Six sleeved 10 kV leads rise from a transformer's coils to its bushings, through oil. They need a support near the top that keeps them apart and away from earthed metal.

- Two upright M16 rods, 870 mm apart, are there to carry the support. They are earthed, and so are their nuts, 24 mm across flats, above and below it.
- Measured from midway between the rods, the leads pass upright on the rods' line at -380, -357, -167, -95, 95 and 167 mm. In that order, each two go to one bushing and so are at the same voltage; leads of different bushings pass at least 190 mm apart.
- Each lead is under 5 mm thick. Its terminal is crimped on after threading, and paper wedges the lead in place.
- Forces are small: in a short circuit the closest leads push on each other with 2 x 10⁻⁷ x 690² / 0.023 = 4 N per metre.
- The support is dried with the coils, then stays in mineral oil at up to 100 °C.
- Make 300 a year.

The support bridges two earthed rods and touches six live leads, so it has to be an insulator itself. Densified wood suits hot oil, and with only a few newtons to carry it needs no stronger material. Metal would need an insulating bush at every lead.

A plain bar does the job, as rods and leads all stand on one line. It is sawn to 930 x 40 x 20 mm and drilled in a jig. The 18 mm holes for the rods leave 11 mm of wood on each side and 21 mm at the ends, where the nuts clamp.

Each lead has its own 5 mm hole, small enough for a twist of paper to wedge it. Closed holes are possible because the terminals go on afterwards; open slots would need a second bar to shut them.

The lead nearest to a rod is 55 mm from its centre. From the edge of that hole to the corner of the nut there remain 55 - 2.5 - 13.9 = 38.6 mm of wood surface.

The part in build123d (millimetres):

```python
"""Lead brace. Spans the two hangers of the HV side, and holds the six line leads."""

from build123d import *

BUILD = 55
BAND_T = 1
INNER_WINDOW = 150
LEG = BUILD + BAND_T
COIL_PITCH = INNER_WINDOW + 2 * LEG
COIL_YS = [i * COIL_PITCH for i in (-1, 0, 1)]
HANGER_Y = 435
HANGER_HOLE = 18
CLEAT_T = 20
LEAD_HOLE = 5
LINE_OFFSET = 95
BRACE_W = 40
DELTA_Y = -380
BRACE_YS = [y + dy for y in COIL_YS for dy in (-LINE_OFFSET, LINE_OFFSET)][:-1] + [DELTA_Y]

with BuildPart() as p:
    Box(BRACE_W, 2 * HANGER_Y + 60, CLEAT_T)
    with GridLocations(0, 2 * HANGER_Y, 1, 2):
        Hole(HANGER_HOLE / 2)
    with Locations(*[(0, y) for y in BRACE_YS]):
        Hole(LEAD_HOLE / 2)

result = p.part
```
